- Job: the outer shell of a drone motor's rotor. It carries the magnet ring and passes its torque to the bell above.
- Datum: the motor's mounting face, z along the shaft.
- Magnet ring: 193.9 mm outside, 182 inside, 32 high, with its lower end at z = 68. It has its own iron back and is bonded in from above.
- Bell: a spigot 193.9 mm across reaches down from z = 130 to 123 and is bonded; the bell's rim, 198 mm across, rests at z = 130.
- Fixed parts inside and below: the motor foot's rim, 186 mm across, ends at z = 48 and must not be touched.
- Motion and load: up to 2,400 rpm and 64 N m. Half of the motors run upside down.
- Rain and dust. 320 a year.

The shell spins, so its bore and outside must run true to each other. I bore and turn both in one chucking, from 6061-T6 tube, then part the can off and face it. Tube saves boring out a solid slug.

The outside is 198 mm, level with the bell's rim, and the bore is 194 mm. That leaves a 2 mm wall and room for glue. Iron behind the magnets isn't needed here, so aluminium will do. At 2,400 rpm the can's own hoop stress is under 2 MPa.

Below z = 68 the bore steps in by 1.5 mm. The magnet ring lands on this ledge, which sets its height while the glue cures. The can ends at z = 50, 2 mm above the foot's rim.

The bell's joint overlaps by nearly 6 mm: 64 N m puts about 0.2 MPa on the glue. A groove 1.1 mm wide and 0.5 mm deep runs round the thicker lower end.

CAD program (build123d, mm):

```python
"""Rotor can."""

from build123d import *

MOTOR_D = 198
MAGNET_Z = 68
CAN_Z0, CAN_Z1, CAN_ID = 50, 130, 194
CAN_SEAM = (61, 1.1, 0.5)  # height, width, depth


def turned(*profile):
    """A body of revolution about z from its half section (radius, z)."""
    with BuildPart() as p:
        with BuildSketch(Plane.XZ):
            Polygon(*profile, align=None)
        revolve(axis=Axis.Z)
    return p.part


def tube(diameter, bore, length):
    return turned((bore / 2, 0), (diameter / 2, 0), (diameter / 2, length), (bore / 2, length))


def can_profile():
    r, bore = MOTOR_D / 2, CAN_ID / 2
    return [(bore - 1.5, CAN_Z0), (r - 2, CAN_Z0), (r, CAN_Z0 + 3), (r, CAN_Z1 - 0.5), (r - 0.5, CAN_Z1), (bore + 0.4, CAN_Z1), (bore, CAN_Z1 - 0.4), (bore, MAGNET_Z), (bore - 1.5, MAGNET_Z)]


z, width, depth = CAN_SEAM
with BuildPart() as p:
    add(turned(*can_profile()))
    with Locations((0, 0, z)):
        add(tube(MOTOR_D + 1, MOTOR_D - 2 * depth, width), mode=Mode.SUBTRACT)

result = p.part
```
